- Holds the pair of lens rods below a film camera's base plate.
- Rods: 15 mm in diameter, carbon, 60 mm between centres, parallel to the lens.
- Their axes lie 15 mm below the plate's flat underside.
- The plate offers two countersunk M4 screws from above, 20 mm apart across the lens, which reach 8 mm below its underside.
- The rods start here and carry a lens support 44 mm further forward. Lens and shade weigh 1.3 kg.
- The rods must slide and lock by hand key with the camera in place, and must not be scored or crushed.
- Outdoor use; 40 a year.

Set screws would dent carbon rods, so each rod gets a split ring that closes round it. Both rings are milled as one piece from aluminium 6061-T6, which fixes the 60 mm pitch and keeps the rods parallel.

The bores are 15.03 mm, a sliding fit, with chamfered mouths so that no edge scores the rods. Round them stand 5.5 mm of metal. A 1.5 mm slit opens each ring outward through an ear, and an M4 screw 16 mm from the rod's centre closes it. The heads are underneath, where a key reaches them with plate and camera on top.

A pad 36 mm wide rises to 15 mm above the rods, 2 mm above the rings, so only the pad touches the plate. Its two M4 threads are 10 mm deep for the 8 mm of screw.

The piece is 12 mm thick. The lens's 13 N at 44 mm makes 0.6 N m, which two rings of that length hold easily.

CAD program (FreeCAD, mm):

```python
"""Rod clamp."""

import math
import FreeCAD as App
import Part
from FreeCAD import Vector

CLAMP_R, EAR, EAR_W, EAR_SCREW, SLIT = 13, 21, 16, 16, 1.5
EAR_R = 2
HOLLOW_R = 4.5
TWIN_T = 12
OPTIC_Z = 14
CAMERA_H = 124
DECK_T = 8
DECK_Z = OPTIC_Z - CAMERA_H / 2 - DECK_T
TWIN_SCREWS = (-10, 10)
ROD_D = 15
ROD_PITCH = 60
ROD_DROP = 85
PITCH = {2.5: 0.45, 3: 0.5, 4: 0.7, 5: 0.8, 6: 1, 8: 1.25}
CLEAR = {2.5: 2.9, 3: 3.4, 4: 4.5, 5: 5.5, 6: 6.6}
Y = Vector(0, 1, 0)


def line(start, end):
    return Part.LineSegment(start, end).toShape()


def arc(centre, start, end):
    """The shorter arc about centre from start to end."""
    radius = (start - centre).Length
    middle = centre + ((start - centre) + (end - centre)).normalize() * radius
    return Part.Arc(start, middle, end).toShape()


def tap(place, axis, screw, depth, blind=True):
    """Tools for a threaded hole that goes down against axis."""
    tools = [Part.makeCylinder(screw / 2, depth, place, axis * -1)]
    if blind:
        core = screw - PITCH[screw]
        tools.append(Part.makeCylinder(core / 2, depth + 3 * PITCH[screw], place, axis * -1))
    return tools


def clamp_eye(x, way, side, start):
    """Half outline of a clamp's ring with its ear, from start on the ring to the middle of the ear's end."""
    centre = Vector(x, 0, 0)
    reach = CLAMP_R + HOLLOW_R
    rise = EAR_W / 2 + HOLLOW_R
    # The inside corner, which the cutter leaves round
    hollow = Vector(x + way * math.sqrt(reach**2 - rise**2), side * rise, 0)
    touch = centre + (hollow - centre) * (CLAMP_R / reach)
    foot = Vector(hollow.x, side * EAR_W / 2, 0)
    end = x + way * EAR
    corner = Vector(end - way * EAR_R, side * (EAR_W / 2 - EAR_R), 0)
    before = Vector(corner.x, side * EAR_W / 2, 0)
    after = Vector(end, corner.y, 0)
    return [
        arc(centre, start, touch),
        arc(hollow, touch, foot),
        line(foot, before),
        arc(corner, before, after),
        line(after, Vector(end, 0, 0)),
    ]


def slit_clamp(bore, height, x=0, way=1, head=Y):
    """Tools for the bore, slit and pinch screw of a clamp that lies about z = 0."""
    tools = [
        Part.makeCylinder(bore / 2, height, Vector(x, 0, -height / 2)),
        Part.makeCone(bore / 2 + 0.4, bore / 2, 0.4, Vector(x, 0, -height / 2)),
        Part.makeCone(bore / 2, bore / 2 + 0.4, 0.4, Vector(x, 0, height / 2 - 0.4)),
    ]
    seat = Vector(x + way * EAR_SCREW, head.y * EAR_W / 2, 0)
    tools += tap(seat, head, 4, EAR_W + 1, blind=False)
    above = seat + head * 4
    tools.append(Part.makeCylinder(8 / 2, 5, above, head * -1))
    tools.append(Part.makeCylinder(CLEAR[4] / 2, 4 + EAR_W / 2, above, head * -1))
    corner = Vector(x + way * EAR / 2 - (EAR + 2) / 2, -SLIT / 2, -height / 2)
    tools.append(Part.makeBox(EAR + 2, SLIT, height, corner))
    return tools


def twin_clamp(pitch, bore, rise, pad):
    """Clamps two tubes that run along z, and carries a pad at y = rise."""
    left = Vector(-pitch / 2, 0, 0)
    top_left, top_right = Vector(-pitch / 2, CLAMP_R, 0), Vector(pitch / 2, CLAMP_R, 0)
    low_left, low_right = Vector(-pitch / 2, -CLAMP_R, 0), Vector(pitch / 2, -CLAMP_R, 0)
    pad_left, pad_right = Vector(-pad / 2, rise, 0), Vector(pad / 2, rise, 0)

    # Only the left foot of the pad is rounded into its ring
    slope = (pad_left - top_left).normalize()
    normal = Vector(-slope.y, slope.x, 0)
    reach = CLAMP_R + HOLLOW_R
    height = CLAMP_R * normal.y + HOLLOW_R
    hollow = left + normal * height + slope * math.sqrt(reach**2 - height**2)
    touch = left + (hollow - left) * (CLAMP_R / reach)
    foot = hollow - normal * HOLLOW_R

    edges = [
        arc(hollow, touch, foot),
        line(foot, pad_left),
        line(pad_left, pad_right),
        line(pad_right, top_right),
    ]
    edges += clamp_eye(pitch / 2, 1, 1, top_right)
    edges += reversed(clamp_eye(pitch / 2, 1, -1, low_right))
    edges.append(line(low_right, low_left))
    edges += clamp_eye(-pitch / 2, -1, -1, low_left)
    edges += reversed(clamp_eye(-pitch / 2, -1, 1, touch))
    outline = Part.Face(Part.Wire(edges))
    body = outline.translated(Vector(0, 0, -TWIN_T / 2)).extrude(Vector(0, 0, TWIN_T))

    for side in (-1, 1):
        for tool in slit_clamp(bore, TWIN_T, side * pitch / 2, side, Y * -1):
            body = body.cut(tool)
    return body


rise = DECK_Z - OPTIC_Z + ROD_DROP
part = twin_clamp(ROD_PITCH, ROD_D + 0.03, rise, 36)
for x in TWIN_SCREWS:
    for tool in tap(Vector(x, rise, 0), Y, 4, 10):
        part = part.cut(tool)

result = part.removeSplitter()
Part.show(result)
```
